Samples are drawn from a sterile vessel through a tube that slides in the lid. Two are used per vessel, 600 a year. Heights are from the top of the clamping cap, 38 mm above the lid's underside.

1. The cap and its gland have a 6.2 mm bore. A PTFE cone inside grips a 6 mm tube at any height.
2. A stocked wire snap ring for 6 mm, 0.8 mm thick, must stop the tube from dropping through.
3. A silicone hose of 4 mm bore is pushed on above, with up to 40 N.
4. On one of the two, a bent foot of 6 mm tube with 3 mm bore is joined on 454 mm below the cap. The other stays straight.
5. The vessel's floor lies 487 mm below the cap at this place, and the surface of the smallest culture 422 mm below.
6. Little liquid should be left standing in the tube. It meets media and steam at 121 °C.

It has to be a smooth 6 mm cylinder wherever the cone may grip, so every feature sits at the top end. The material is 316, electropolished, which also welds to the foot.

The plain length runs to 454 mm below the cap. There it meets the foot, and on the straight tube it ends 32 mm under the smallest culture's surface and 33 mm above the floor.

The bore is 3 mm. It holds 7.1 mm² × 467 mm = 3.3 mL, and it leaves a 1.5 mm wall to cut into. The snap ring's groove, 5.2 mm at its root and 0.8 mm wide, still has 1.1 mm behind it. The hose barb is turned from the same piece: a 4.4 mm stem and a 5 mm crest, which stretches the hose by a quarter, over 11 mm of length. Being turned in one piece, it has no joint between hose and tube.

The part in FreeCAD (millimetres):

```python
"""Dip tube. Its stop ring lands on z = 0."""

import FreeCAD as App
import Part
from FreeCAD import Vector

DIP_D = 6
DIP_LENGTH = 467
DIP_BARB = 11
STOP_WIRE = 0.8


def turned(*points):
    """Revolves an outline of (diameter, z) points about the z axis."""
    corners = [Vector(d / 2, 0, z) for d, z in points]
    outline = Part.makePolygon(corners + corners[:1])
    return Part.Face(outline).revolve(Vector(0, 0, 0), Vector(0, 0, 1), 360)


def step(d, z0, z1, low):
    """A diameter from z0 to z1, with a chamfer at its low end."""
    return turned((0, z0), (d - 2 * low, z0), (d, z0 + low), (d, z1), (0, z1))


def bore(d, z0, z1):
    """A bore from z0 to z1."""
    return Part.makeCylinder(d / 2, z1 - z0, Vector(0, 0, z0))


def groove(root, z0, z1):
    return turned((root, z0), (2 * root, z0), (2 * root, z1), (root, z1))


def barb(root, tip, stem, crest):
    return turned((0, root), (stem + 0.9, root), (stem, tip - 7.6), (stem, tip - 4.6), (crest, tip - 4), (stem - 0.2, tip), (0, tip))


top = DIP_BARB + 2
tube = step(DIP_D, top - DIP_LENGTH, top - DIP_BARB, low=0.4)
tube = tube.fuse(barb(top - DIP_BARB, top, 4.4, 5))  # for hose of 4 bore
tube = tube.cut(groove(DIP_D - STOP_WIRE, 0, STOP_WIRE))
tube = tube.cut(bore(DIP_D / 2, top - DIP_LENGTH, top))

result = tube.removeSplitter()
Part.show(result)
```
